Please design the plate that ties both ends of an open HTD 5M belt to the robot's carriage. The belt is 25 mm wide, with teeth at 5 mm pitch, 1.9 high and 3 wide at the foot, pointing down. Its ends butt together; take that point as the datum.

The land between the teeth lies 14.9 mm above the steel beam over which the carriage travels. A solid backing and the carriage plate lie above the belt. M5 screws reach down from there at 15 and 40 mm to each side along the belt and 18 mm to each side across it, and stand about 6.4 mm past the belt's land. A rail block begins 28 mm to one side. The peak pull is 1,100 N in either direction, besides the belt's tension. 200 a year.

Friction alone would let a clamped belt creep, so the teeth have to carry the pull. I mill 19 grooves at the belt's 5 mm pitch, which take nine teeth of each end with the joint in the middle. The peak is then 1,100/9 = 122 N a tooth, or 2.6 MPa on a 25 x 1.9 flank, and the belt's tension comes on top.

The grooves are 3.4 wide and 2.1 deep, so a tooth drops in freely and the land still gets squeezed. They are 29 long and end before the screw holes.

The plate is 6061, 100 x 48 x 8. Under the grooves 5.9 is left, and 6.9 stays free above the beam. Eight M5 threads go right through it and the screws fill 6.4 of them. With threads in the plate, no nuts are needed in that low gap.

CAD program (CadQuery, mm):

```python
"""Belt clamp. Its grooves take nine teeth of each end of the HTD 5M belt."""

import cadquery as cq


def grid(first, second):
    return [(a, b) for a in first for b in second]


def both(size):
    return (-size, size)


BELT_PITCH = 5
BELT_W = 25
GRIP_L = 100
GRIP_W = 48
GRIP_T = 8
GRIP_TEETH = 19
GRIP_SCREWS = grid(both(15) + both(40), both(18))

clamp = (
    cq.Workplane("XY", origin=(0, 0, -GRIP_T))
    .box(GRIP_L, GRIP_W, GRIP_T, centered=(True, True, False))
    # Belt grooves
    .faces(">Z")
    .workplane()
    .rarray(BELT_PITCH, 1, GRIP_TEETH, 1)
    .slot2D(BELT_W + 4, 3.4, 90)
    .cutBlind(-2.1)
    # M5 threads at their major diameter
    .faces(">Z")
    .workplane()
    .pushPoints(GRIP_SCREWS)
    .hole(5)
)

result = clamp
```
